The floor of a small optical encoder, screwed to the back of a servo motor. Datum: the motor's rear face, z rearward, y up from the shaft axis.
- Motor: a round pilot 9.6 across and 1.5 high. The encoder is shifted up to 0.2 mm each way for the best signal, then locked by two M2 screws at (±12.8, 2).
- Dust ring: inside diameter 21.2, stands at z = 2.5 and must be centred.
- Detector board: 11.4 wide, 0.8 thick, underside at z = 1.6. It runs from y = −6.2 down to the rim and is bonded in.
- Its eight solder tails, at 1.27 pitch on y = −13.4, stand 0.5 out below.
- A steel cup of 32.4 inside diameter slips over everything.
- Up to 95 °C; heights must hold, as they set an optical gap.
- 20,000 a year.

This piece fixes heights between a hot motor and an optical detector, and it carries a live board on metal. Glass-filled PBT insulates, stays stiff at 95 °C and moulds all the steps in one shot.

It is a disc 32 mm across, which leaves the cup 0.2 mm all round, and 2.5 mm thick. The 10 mm bore has 0.4 mm of play on the pilot. The screw holes are 2.4 mm, so they allow the same 0.2 mm shift each way. Tighter holes would stop the adjustment.

A raised land 0.5 mm high and 21 mm across centres the dust ring. The detector board lies in a bed 0.9 mm deep, open at the rim and 0.2 mm wider than the board, so its top stays just below the dust ring's seat. A trough 0.7 mm deeper clears the solder tails and leaves 0.9 mm of plastic between them and the motor.

The model, in build123d:

```python
"""Encoder base. Fits round the motor's pilot; its land centres the dust ring, and its bed takes the detector board."""

from build123d import *

LEAD_IN = 0.3
FLANGE_T = 6.5
FLANGE_STEP = 1
FRAME_Z, FRAME_L = FLANGE_T + FLANGE_STEP, 74
BRACKET_Z = FRAME_Z + FRAME_L
BRACKET_T = 3
ENCODER_PILOT_D = 10
BASE_Z, BASE_D, BASE_T, LAND_H = BRACKET_Z + BRACKET_T, 32.4, 2.5, 0.5
ENCODER_SCREWS = [(-12.8, 2), (12.8, 2)]  # off the middle, so that the base fits one way round only
M2_CLEAR, CUP_PLAY = 2.4, 0.4
SENSOR_BOARD_Z = 86.1
SENSOR_BOARD_W = 11.4
SENSOR_BOARD_IN = 6.2
HOLDER_ID = 21.2
LINK_SIGNALS = ["A", "B", "Z", "CS1", "CS2", "CS3", "GND", "+5V"]
LINK_Y = -13.4
LINK_PITCH = 1.27
LINK_WAYS = len(LINK_SIGNALS)
LINK_TAIL = 0.5


def half_section(points):
    """What a lathe turns: (radius, z) corners, to be revolved about Z."""
    with BuildSketch(Plane.XZ) as section:
        Polygon(*points, align=None)
    return section.sketch


bed, rim = SENSOR_BOARD_Z - BASE_Z, (BASE_D - CUP_PLAY) / 2
with BuildPart() as base:
    revolve(half_section([(ENCODER_PILOT_D / 2, 0), (rim, 0), (rim, BASE_T - LEAD_IN), (rim - LEAD_IN, BASE_T),
                          (HOLDER_ID / 2 - 0.1, BASE_T), (HOLDER_ID / 2 - 0.1 - LEAD_IN, BASE_T + LAND_H), (HOLDER_ID / 2 - 1.6, BASE_T + LAND_H),
                          (HOLDER_ID / 2 - 1.6 - LEAD_IN, BASE_T), (ENCODER_PILOT_D / 2, BASE_T)]), Axis.Z)
    with Locations((0, 0.1 - SENSOR_BOARD_IN, bed)):
        Box(SENSOR_BOARD_W + 0.2, BASE_D, BASE_T, align=(Align.CENTER, Align.MAX, Align.MIN), mode=Mode.SUBTRACT)
    with Locations((0, LINK_Y, bed - LINK_TAIL - 0.2)):
        Box(LINK_WAYS * LINK_PITCH, 1.8, BASE_T, align=(Align.CENTER, Align.CENTER, Align.MIN), mode=Mode.SUBTRACT)
    with Locations(ENCODER_SCREWS):
        Hole(M2_CLEAR / 2)

result = base.part
```
